Pallets and trucks bump the front corners of a welded machine base, and a replaceable face should take the marks. It lies flat on an 8 mm steel wall that has eight M8 threads: four columns at −90, −32, 32 and 90 mm from the part's middle, in two rows 58 mm apart. Beside it, a floor bracket begins 122 mm from that middle; the wall reaches 63 mm above it and 67 mm below. Each base has two such places, so 300 are needed a year. Fitters change the part from the front with a hexagon key.

Because the wall backs it all over, this plate doesn't have to bend or span anything; it only has to take dents. I make it from flat 8 mm S235, which the laser cuts complete with its holes.

At 228 × 95 mm it stays 8 mm clear of the floor bracket and within the wall's height. The outer holes lie 24 mm from the ends and 18.5 mm from the long edges. Corners are rounded by 5 mm, so they don't catch a passing pallet.

The eight holes are 9 mm, clearance for M8, which takes up the scatter of the tapped pattern. On a plain face the button heads of the screws would stand 4.4 mm proud, so a pallet or truck would hit them first and could crush the sockets that the fitter's key needs. Each hole therefore has a counterbore from the front, 15 mm wide and 4.5 mm deep, milled after the laser cut, and the heads lie 0.1 mm below the face. That leaves 3.5 mm of steel under each head, and M8 × 12 screws reach 8.5 mm, through the wall's whole thread. The plate is powder coated by itself and can be replaced without touching the welded base.

The part in CadQuery (millimetres):

```python
"""Stop plate."""

import cadquery as cq

STOP_PLATE = dict(width=228, height=95, t=8, bolts=(-90, -32, 32, 90), rows=58)
CLEAR = {2.5: 2.9, 3: 3.4, 4: 4.5, 5: 5.5, 6: 6.6, 8: 9, 10: 11, 12: 13.5}
STOP_BOLTS = [(y, side * STOP_PLATE["rows"] / 2) for y in STOP_PLATE["bolts"] for side in (-1, 1)]

plate = (
    cq.Workplane("XY")
    .box(STOP_PLATE["width"], STOP_PLATE["height"], STOP_PLATE["t"], centered=(True, True, False))
    .edges("|Z")
    .fillet(5)
    .faces(">Z")
    .workplane(origin=(0, 0, STOP_PLATE["t"]))
    .pushPoints(STOP_BOLTS)
    .cboreHole(CLEAR[8], 15, 4.5)  # counterbores sink the M8 button heads below the face
)

result = plate
```
